The user of a transfer aid stands on this part while being wheeled. Datum: floor, midline, directly below the rear axle; "ahead" is toward the toes.

It fits between two stainless legs, 30 high with 4 mm corner radii. Their inner faces are 122 from the midline, their undersides 15 up, and they end 237 ahead. A stainless flat bar, 30 × 5, crosses under both legs from 9 ahead to 21 behind, top at 15. An upright toe guard closes the front: inner face 291 ahead, outer face 295, lower edge 35 up, outer corners of radius 18.

A 2 mm mat goes on top, and its surface must stay below 30 where the user steps on. Shoes need about 300 of length, but heels should not stand more than 25 behind the axle.

Worst load: 1,000 N on one heel, 54 off the midline at the axle. Wet cleaning. 300 a year.

The step height decides the position: level with the legs' undersides, a 4 mm plate has its top at 19 and the mat at 21. In 304 sheet it welds straight to the legs. Its thickness equals their corner radius, so the rounded corner leaves a groove for the weld.

The plate is 244 wide and ends 17 behind the axle, which gives the shoes 308 from the toe guard. Left flat, it would leave a gap of 16 below the guard. Its last 43 is therefore bent up 20 degrees and ends 1.5 under the guard's edge, with corners of the same 18 radius. That is one laser-cut blank and one bend.

For one heel, a simple beam between the legs sees 1,000 × 68 × 176 / 244 = 49 N m. Counting only the strip welded over the cross bar, with a modulus of about 365 mm³, the stress is 135 MPa against a yield of 205.

The part in FreeCAD (millimetres):

```python
"""Footplate."""

import math
import FreeCAD as App
import Part
from FreeCAD import Vector

LEG_X = 132
LEG_W = 20
LEG_IN = LEG_X - LEG_W / 2
FOOT_T = 4
FOOT_REAR = 142
FOOT_CORNER = 3
RAMP_Y, RAMP_L, RAMP_ANGLE, RAMP_R = -129, 43, 20, 5  # its front is bent up to meet the toe wall
TOE_R = 18


def tan(degrees):
    return math.tan(math.radians(degrees))


def sin(degrees):
    return math.sin(math.radians(degrees))


def cos(degrees):
    return math.cos(math.radians(degrees))


def edge_at(shape, *point):
    """The edge whose middle is nearest to the point."""
    return min(shape.Edges, key=lambda edge: edge.CenterOfMass.distanceToPoint(Vector(*point)))


FOOT = (LEG_IN, FOOT_T, RAMP_R, FOOT_REAR - RAMP_Y, RAMP_L, TOE_R)


def ramped_sheet(half, thick, radius, level, ramp, corner):
    """Level toward +y and bent up toward -y; its origin is the corner of its underside."""
    under = Vector(half, -ramp * cos(RAMP_ANGLE), ramp * sin(RAMP_ANGLE))
    over = under + Vector(0, thick * sin(RAMP_ANGLE), thick * cos(RAMP_ANGLE))

    # both faces of the bend turn about one centre
    outer = radius + thick
    centre = Vector(half, outer * tan(RAMP_ANGLE / 2), outer)

    def bend(r, angle):
        return centre - Vector(0, r * sin(angle), r * cos(angle))

    low_end = Vector(half, level, 0)
    high_end = Vector(half, level, thick)
    profile = Part.Wire([
        Part.LineSegment(low_end, bend(outer, 0)).toShape(),
        Part.Arc(bend(outer, 0), bend(outer, RAMP_ANGLE / 2), bend(outer, RAMP_ANGLE)).toShape(),
        Part.LineSegment(bend(outer, RAMP_ANGLE), under).toShape(),
        Part.LineSegment(under, over).toShape(),
        Part.LineSegment(over, bend(radius, RAMP_ANGLE)).toShape(),
        Part.Arc(bend(radius, RAMP_ANGLE), bend(radius, RAMP_ANGLE / 2), bend(radius, 0)).toShape(),
        Part.LineSegment(bend(radius, 0), high_end).toShape(),
        Part.LineSegment(high_end, low_end).toShape(),
    ])
    sheet = Part.Face(profile).extrude(Vector(-2 * half, 0, 0))
    sheet = sheet.makeFillet(corner, [edge_at(sheet, side * half, (under.y + over.y) / 2, (under.z + over.z) / 2) for side in (-1, 1)])
    sheet = sheet.makeFillet(FOOT_CORNER, [edge_at(sheet, side * half, level, thick / 2) for side in (-1, 1)])
    return sheet


result = ramped_sheet(*FOOT)
Part.show(result)
```
